An outdoor electrical box needs its floor and lower front, which carry three capacitors of 0.25 kg each. The datum is the ground below the middle of the outer front face. End plates stand with inner faces 132.5 mm each side, and the back wall's inner face is 106.5 mm behind. All three are to be joined to this part. The back wall's side flanges, 1.5 mm thick, lie against the end plates and reach forward to 90 mm behind the front face. A removable cover hangs down over the front to a height of 160 mm and must lap it by at least 15 mm; two horizontal M5 screws hold it at 166 mm height, 113 mm each side. The capacitors' feet sit on the floor, held by six M5 studs 11 mm behind the front face, at 26, 44 and 96 mm each side. Condensation must run out, and the floor must not stand in ground water. Yearly need: 2,000.

One bent sheet can be both floor and front, which leaves no seam at the bottom front edge. It is 1.5 mm DC01, laser-cut, bent and later powder-coated with the welded box.

The front rises to 180 mm, so the cover laps it by 20 mm and water runs off outside. The floor's underside is 3 mm above the ground, and two 5 mm holes drain it.

Flanges 18 mm deep turn in from the front's sides and up from the floor's sides and rear, giving flat laps for spot welds against the ends and back. Where the floor's side flanges stop, the floor itself runs on outward, to close most of the corner gaps.

Six 5 mm holes take clinch studs, so the feet are nutted from above and nobody needs to reach under the box. Two 6.4 mm holes take clinch nuts for the cover's screws.

The part in FreeCAD (millimetres):

```python
"""Front pan. The lower front and the floor.

The origin is on the ground, 54 mm behind the outer front face.
"""

import math

import FreeCAD as App
import Part
from FreeCAD import Vector

T, BEND_R = 1.5, 1.5
CORNER = T + BEND_R
WIDTH = 268
DEPTH = 108
SIDE, BACK, FRONT = WIDTH / 2, DEPTH / 2, -DEPTH / 2
INNER = SIDE - T
FLOOR = 3  # the floor stands clear of the ground to drain
LAP, RELIEF = 18, 1.5  # spot-welded flanges
SILL = 180
PANEL = INNER - CORNER - RELIEF
DRAIN_D, DRAINS = 5, [(x, -40) for x in (-80, 80)]
SEAM = 0.3
SCREW_X = (-113, 113)
SCREW_Z = 166
CLINCH = {4: (5.4, 7.9), 5: (6.4, 8.7)}  # shank and body of the clinch nuts
STUD_D = 5  # clinch studs
CELL_X = (-70, 0, 70)
CELL_Y = -21
STAND_STUDS = [(-26, -22), (26, -22)]
FLOOR_STUDS = [(cell + x, CELL_Y + y) for cell in CELL_X for x, y in STAND_STUDS]


def symmetric(*half):
    return [(-u, v) for u, v in reversed(half)] + list(half)


M = T / 2
PAN_SIDE = [(FRONT + M, SILL), (FRONT + M, FLOOR + M), (BACK - T - M, FLOOR + M), (BACK - T - M, FLOOR + LAP)]
PAN_PLAN = symmetric((INNER - M, FRONT + M), (INNER - M, FRONT + LAP))
PAN_FACE = symmetric((INNER - M, FLOOR + M), (INNER - M, FLOOR + LAP))
FRONT_LAP_FOOT = FLOOR + CORNER + RELIEF
FLOOR_LAP = BACK - LAP - RELIEF


def rounded(line, radius):
    """Edges along a line of points, with its square corners rounded."""
    edges = []
    start = line[0]
    for before, corner, after in zip(line, line[1:], line[2:]):
        u = (before - corner).normalize()
        v = (after - corner).normalize()
        first, last = corner + u * radius, corner + v * radius
        middle = corner + (u + v) * (radius * (1 - math.sqrt(0.5)))
        edges.append(Part.LineSegment(start, first).toShape())
        edges.append(Part.Arc(first, middle, last).toShape())
        start = last
    edges.append(Part.LineSegment(start, line[-1]).toShape())
    return edges


def bent(line, along):
    """Sheet bent into a channel along a middle line of four points, extruded by a vector."""
    a, b, c, d = line
    across = (c - b).normalize() * M
    up = (a - b).normalize() * M
    inside = [a + across, b + across + up, c - across + up, d - across]
    outside = [a - across, b - across - up, c + across - up, d + across]
    edges = rounded(inside, BEND_R) + rounded(outside, CORNER)
    edges.append(Part.LineSegment(inside[0], outside[0]).toShape())
    edges.append(Part.LineSegment(inside[-1], outside[-1]).toShape())
    return Part.Face(Part.Wire(Part.sortEdges(edges)[0])).extrude(along)


def floor_corners():
    """The floor runs out to the upright laps, past the ends of its own flanges."""
    width = 2 * (INNER - T - SEAM)
    depth = BACK - T - CORNER - SEAM - FLOOR_LAP - RELIEF
    back = Part.makeBox(width, depth, T, Vector(-width / 2, FLOOR_LAP + RELIEF, FLOOR))
    return [back, back.mirror(Vector(0, 0, 0), Vector(0, 1, 0))]


side = bent([Vector(-PANEL, y, z) for y, z in PAN_SIDE], Vector(2 * PANEL, 0, 0))
plan = bent([Vector(x, y, FRONT_LAP_FOOT) for x, y in PAN_PLAN], Vector(0, 0, SILL - FRONT_LAP_FOOT))
face = bent([Vector(x, -FLOOR_LAP, z) for x, z in PAN_FACE], Vector(0, 2 * FLOOR_LAP, 0))
pan = side.multiFuse([plan, face] + floor_corners()).removeSplitter()

holes = [Part.makeCylinder(CLINCH[5][0] / 2, T, Vector(x, FRONT, SCREW_Z), Vector(0, 1, 0)) for x in SCREW_X]
holes += [Part.makeCylinder(STUD_D / 2, T, Vector(x, y, FLOOR)) for x, y in FLOOR_STUDS]
holes += [Part.makeCylinder(DRAIN_D / 2, T, Vector(x, y, FLOOR)) for x, y in DRAINS]

result = pan.cut(holes)
Part.show(result)
```
